- Upright vacuum shell round a coater's valve drive and its nitrogen-cooled trap, a pot 127 mm across.
- Datum: the upper flange's underside. The lower flange begins 361 mm below. Each has a spigot, 173.4 mm across and 1.5 mm long, that centres the shell.
- Under the upper flange, screw heads 10 mm across stand on a 191 mm circle.
- Inside, 133 mm down: a shield 173.7 mm across.
- These enter radially; angles run anticlockwise from the right, seen from above:
  - valve drive's port, 82.5 mm, at 270°, 179 mm down
  - gauge tube, 25.4 mm, at 215°, 179 mm down
  - filling tube, 12.7 mm, at 180°, 246 mm down
  - vent tube, 12.7 mm, at 160°, 241 mm down
- All neighbours are 304 stainless steel, and every outer joint must be vacuum-tight for good.
- Load: the atmosphere outside, 0.101 MPa, and under 25 kg of pump and pipework hanging below.
- 100 a year.

All the joints are permanent, and the outer ones tight to high vacuum, so the shell is 304 like its neighbours and is TIG-welded to them. A length of tube needs only sawing and holes, and has no seam to roll and weld.

I take 177.8 mm outside with a 2 mm wall. The nominal bore of 173.8 mm leaves the flanges' spigots 0.4 mm of play and the shield 0.1 mm. Stock tube can't promise that: with 0.8 mm either way on its outside and 0.2 mm on its wall, the bore may be as small as 172.6 mm. So each length is measured before it is sawn, and spigots and shield are turned to its bore with the same play. Outside, the flange's screw heads pass with 1.6 mm to spare, or 1.2 mm on the largest tube. Round the cold pot 23 mm stay free for the gas.

The wall has to resist buckling under the atmosphere. Even a long plain tube, with the thinnest wall and the largest outside that stock may have, would hold 2 × 193,000 / 0.91 × (1.8 / 178.6)³ = 0.43 MPa, four times the load, and here flanges stiffen both ends. Beside the largest holes the hanging weight adds only 245 N / 790 mm² = 0.3 MPa.

The holes are 0.1 to 0.2 mm larger than what enters them, so the parts locate themselves for welding. The drive's large hole is milled, the other three are drilled in a jig, and the welded housing is passivated.

The part in CadQuery (millimetres):

```python
"""Housing tube. z = 0 lies 28 mm above the datum, the upper flange's underside."""

import cadquery as cq

LINE_SOCKET = 25.5
ISO_T = 16
PLATE_T = 16
HOUSING_D, HOUSING_WALL, HOUSING_END = 177.8, 2, -405
HOUSING_FLANGE_T = 12
HOUSING_TOP = -PLATE_T - HOUSING_FLANGE_T
CRANK_Z = -207
DRIVE_PORT_D = 82.5
PENNING_ANGLE, VENT_ANGLE, VENT_Z = 215, 160, -269
FILL_Z = -274
FILL_D = 12.7
POT_PORTS = [(180, FILL_Z), (VENT_ANGLE, VENT_Z)]
HOUSING_PORTS = [
    (DRIVE_PORT_D + 0.2, -90, CRANK_Z),
    (LINE_SOCKET, PENNING_ANGLE, CRANK_Z),
    *((FILL_D + 0.1, *port) for port in POT_PORTS),
]

piece = (
    cq.Workplane("XY", origin=(0, 0, HOUSING_END + ISO_T))
    .circle(HOUSING_D / 2)
    .circle(HOUSING_D / 2 - HOUSING_WALL)
    .extrude(HOUSING_TOP - HOUSING_END - ISO_T)
)
for d, angle, z in HOUSING_PORTS:
    port = (
        cq.Workplane("YZ", origin=(0, 0, z))
        .circle(d / 2)
        .extrude(HOUSING_D)
        .rotate((0, 0, 0), (0, 0, 1), angle)
    )
    piece = piece.cut(port)

result = piece
```
